- Where a drone's arm folds, its tube end is open to rain. This part closes it round the cables and keeps them off the metal edge.
- Seat: a smooth round bore of 32 mm, 6 mm deep.
- Three cables pass through on one line: 6.3 mm at 7 mm either side of the centre, and 3.5 mm at the centre.
- The cables' plugs are larger than the cables and are already fitted when this part goes on.
- The cables flex beside it at every fold, up to 120°.
- Sun, rain and frost. 400 needed a year.

The plugs rule out a closed ring, so the disc has to open. One 0.5 mm slit runs from the edge through the first cable hole and the middle one to the third, so all three cables can be laid in from the side.

The disc is 33 mm across for a 32 mm bore. Pressing it in squeezes the slit shut and tightens the rubber round the cables, whose holes are cut to their own diameters. At 4 mm thick it lies wholly within the 6 mm seat, and it holds the cables clear of the metal edge where they bend.

EPDM stands up to sun, ozone and frost. The part is flat, so I laser-cut it from sheet. A moulded lip seal would need a tool, and the slit would still have to be cut.

The model, in build123d:

```python
"""Hinge seal. Squeezed into the 32 mm bore at the tube's end: it keeps rain out of a folded arm, and the leads off the metal's edge"""

from collections import namedtuple
from build123d import *

Z = Vector(0, 0, 1)
UP = (Align.CENTER, Align.CENTER, Align.MIN)
PITCH = {4: 0.7, 5: 0.8, 8: 1.25, 12: 1.75}
LEAD = 0.5  # lead-in chamfer of reamed holes
Bore = namedtuple("Bore", "at way d depth kind", defaults=["drill"])
HINGE_SEAL_D = 33
HINGE_SEAL_T = 4
SEAL_SLIT = 0.5
ARM_LEADS = [(6.3, 7), (6.3, -7), (3.5, 0)]


def facing(at, way):
    """A place whose z points along way."""
    return Plane(Vector(at), z_dir=way).location


def cut_holes(bores):
    """Sinks the holes into the part that is being built."""
    for bore in dict.fromkeys(b._replace(at=None, way=None) for b in bores):
        with Locations(*[facing(b.at, b.way) for b in bores if b[2:] == bore[2:]]):
            Cylinder(bore.d / 2, bore.depth, align=UP, mode=Mode.SUBTRACT)
            if bore.kind == "tap":
                Cylinder((bore.d - PITCH[bore.d]) / 2, bore.depth + 3 * PITCH[bore.d], align=UP, mode=Mode.SUBTRACT)
            if bore.kind == "ream":
                Cone(bore.d / 2 + LEAD, bore.d / 2, LEAD, align=UP, mode=Mode.SUBTRACT)


def slab(x, y, z, mode=Mode.ADD):
    """A block between two values on each axis."""
    with Locations((sum(x) / 2, sum(y) / 2, sum(z) / 2)):
        Box(*(abs(b - a) for a, b in (x, y, z)), mode=mode)


d = HINGE_SEAL_D
thickness = HINGE_SEAL_T

with BuildPart() as disc:
    Cylinder(d / 2, thickness, align=UP)
    cut_holes([Bore((0, y, 0), Z, lead, thickness) for lead, y in ARM_LEADS])
    slab((-SEAL_SLIT / 2, SEAL_SLIT / 2), (ARM_LEADS[1][1], d), (0, thickness), Mode.SUBTRACT)

result = disc.part
```
